We need the moving surface at the rear of the drone's right wing. Datum: the hinge line, and along it the plane of the pushrod, positive outboard.

The wing's cut-out runs from -63 to +316 mm. Behind the hinge line the section goes on for 49 mm inboard and 41 mm outboard, to a 1 mm trailing edge. At the hinge it is 12.4 mm thick inboard and 10 mm outboard. Three fixed knuckles, each 5 mm wide, stand at +10, +151 and +292 mm. A 1.5 mm wire, pushed in from the outboard end, is the hinge.

The pushrod's pin runs in a 2.4 mm brass bush, 2 mm long, 16 mm below the hinge line. The servo gives up to 0.7 N m through an arm of the same 16 mm. Travel is 20° each way. Ice and -20 °C are normal. Forty right-hand ones a year.

Weight behind a hinge invites flutter, so this is a hollow shell, sintered in PA12 with 0.9 mm skins. It is solid round the three hinge slots, the first of which also roots the horn, and over the last 17 to 21 mm before the trailing edge. Both ends are open and a passage links the hollows, so the powder runs out.

The nose is round about the hinge line, which keeps the gap to the wing the same through the travel. Each end stands 1.5 mm clear of the cut-out. The slots are 5.6 mm wide for the 5 mm knuckles.

The wire runs in a 1.7 mm hole. A funnel on the outboard side of each solid part guides it in, since nobody can see it there.

At full servo torque the pushrod pulls 0.7 N m / 16 mm = 44 N. The horn is 2 mm thick, to match the bush, and widens to about 12 mm at the skin, where it sees about 9 MPa.

CAD program (CadQuery, mm):

```python
"""Right aileron, drawn where it sits in the wing: x aft from the drone's nose, y outboard from its centre plane, z up from the wing spar's axis.
The brief's datum, where the pushrod's plane crosses the hinge line, lies at about (440.7, 480, -4.7).
"""

import math
import cadquery as cq


class Station:
    def __init__(self, y, lead, chord, thick, camber, tilt, rise):
        self.y, self.lead, self.chord, self.thick = y, lead, chord, thick
        self.camber, self.tilt, self.rise = camber, tilt, rise


INCIDENCE = 2
CAMBER = 0.03
TRAILING_EDGE = 1
WING_ROOT, WING_TIP = Station(64, 285, 240, 27.5, CAMBER, INCIDENCE, -4), Station(990, 294, 150, 16, CAMBER, INCIDENCE, -2.4)
WING_SPLITS = (417, 795)
SKIN = 0.9
AILERON_HINGE = 0.76
END_GAP = 1.5
HINGE_HOLE = 1.7
KNUCKLE = 5
KNUCKLE_PLAY = 0.3
AILERON_LINK = 480
LINK = 47
HORN = 16
HORN_T = 2
HORN_BUSH = 2.4


def wing_at(y):
    share = (y - WING_ROOT.y) / (WING_TIP.y - WING_ROOT.y)

    def between(a, b):
        return a + (b - a) * share

    return Station(
        y,
        between(WING_ROOT.lead, WING_TIP.lead),
        between(WING_ROOT.chord, WING_TIP.chord),
        between(WING_ROOT.thick, WING_TIP.thick),
        CAMBER,
        INCIDENCE,
        between(WING_ROOT.rise, WING_TIP.rise),
    )


def skin(s, f, side=0, wall=0.0):
    """The point at the share f of the chord: on the upper face (1), the lower (-1) or the mean line (0), wall inside it."""
    def height(f):
        half = s.thick * (1.4845 * math.sqrt(f) - 0.63 * f - 1.758 * f**2 + 1.4215 * f**3 - 0.518 * f**4) + f * TRAILING_EDGE / 2  # NACA four-digit
        return s.rise + s.chord * (s.camber * 4 * f * (1 - f) * (1.2 - 0.4 * f) - f * math.tan(math.radians(s.tilt))) + side * half

    z = height(f)
    if wall:
        slope = (height(f + 1e-4) - z) / (1e-4 * s.chord)
        z -= side * wall * math.hypot(1, slope)
    return cq.Vector(s.lead + f * s.chord, s.y, z)


def mean_line(s, x):
    return skin(s, (x - s.lead) / s.chord)


def spline(points):
    return cq.Edge.makeSpline(points, parameters=list(range(len(points))))


def aerofoil_part(s, front, rear, wall=0.0, round_nose=False):
    """The section between two shares of the chord, wall inside the skin."""
    shares = [(math.sqrt(front) + (math.sqrt(rear) - math.sqrt(front)) * k / 7) ** 2 for k in range(8)]
    upper, lower = ([skin(s, f, side, wall) for f in shares] for side in (1, -1))
    if round_nose:
        nose = (upper[0] + lower[0]) * 0.5 - cq.Vector((upper[0].z - lower[0].z) / 2, 0, 0)
        closed = cq.Edge.makeThreePointArc(lower[0], nose, upper[0])
    else:
        closed = cq.Edge.makeLine(lower[0], upper[0])
    return cq.Wire.assembleEdges([spline(upper), cq.Edge.makeLine(upper[-1], lower[-1]), spline(lower[::-1]), closed])


def ruled(*wires):
    return cq.Solid.makeLoft(list(wires), True)


def radius(y):
    s = wing_at(y)
    return skin(s, AILERON_HINGE, 1).z - skin(s, AILERON_HINGE).z


def hinge_frame():
    """In this frame z is the hinge, x points aft, y down, and the horn stands at z = 0."""
    a, b = (skin(wing_at(y), AILERON_HINGE) for y in WING_SPLITS)
    axis = (b - a).normalized()
    origin = a + axis * ((AILERON_LINK - WING_SPLITS[0]) / axis.y)
    aft = origin - mean_line(wing_at(AILERON_LINK), origin.x - LINK)
    return cq.Plane(origin=origin, xDir=aft - axis * aft.dot(axis), normal=axis)


def funnel(frame, z, depth, mouth):
    """Leads the hinge wire in, which comes from the tip."""
    cone = cq.Solid.makeCone(HINGE_HOLE / 2, mouth / 2, depth + 0.6, cq.Vector(0, 0, z - depth), cq.Vector(0, 0, 1))
    return cone.moved(frame.location)


def make_right_aileron():
    frame = hinge_frame()
    z0, z1 = ((y - AILERON_LINK) / frame.zDir.y for y in WING_SPLITS)
    knuckles = (10, z1 / 2 - 7, z1 - 24)
    y0, y1 = WING_SPLITS[0] + END_GAP, WING_SPLITS[1] - END_GAP
    blocks = [y0 - 1, AILERON_LINK - 4, AILERON_LINK + 19, *(AILERON_LINK + z + end for z in knuckles[1:] for end in (-7, 9)), y1 + 1]

    flap = cq.Workplane(obj=ruled(*(aerofoil_part(wing_at(y), AILERON_HINGE, 1, round_nose=True) for y in (y0, y1))))
    for span in zip(blocks[::2], blocks[1::2]):
        flap = flap.cut(ruled(*(aerofoil_part(wing_at(y), AILERON_HINGE, 0.9, SKIN, True) for y in span)))
    flap = flap.cut(ruled(*(
        aerofoil_part(wing_at(y), AILERON_HINGE + (radius(y) + 2) / wing_at(y).chord, 0.86, SKIN + 0.25)
        for y in (y0 - 2, y1 + 2)
    )))

    horn = (
        cq.Sketch()
        .polygon([(-1, 0), (-3, HORN + 3), (2.4, HORN + 3), (13, 2), (5, 0), (-1, 0)])
        .vertices(">Y")
        .fillet(2.6)
        .reset()
    )
    flap = flap.union(cq.Workplane(frame).placeSketch(horn).extrude(HORN_T / 2, both=True))

    for z in knuckles:
        front, rear = -20, radius(AILERON_LINK + z) + 0.2
        flap = flap.cut(
            cq.Workplane(frame)
            .workplane(offset=z)
            .moveTo((front + rear) / 2, 0)
            .box(rear - front, 40, KNUCKLE + 2 * KNUCKLE_PLAY)
        )

    flap = flap.cut(cq.Workplane(frame).workplane(offset=z0).circle(HINGE_HOLE / 2).extrude(z1 - z0))
    flap = flap.cut(cq.Workplane(frame).moveTo(0, HORN).circle((HORN_BUSH + 0.1) / 2).extrude(3, both=True))
    for y in blocks[2::2]:
        z = (y - AILERON_LINK) * z1 / (WING_SPLITS[1] - AILERON_LINK)
        flap = flap.cut(funnel(frame, z, 3.5, 2 * (radius(y) - SKIN) - 1))
    return flap


result = make_right_aileron()
```
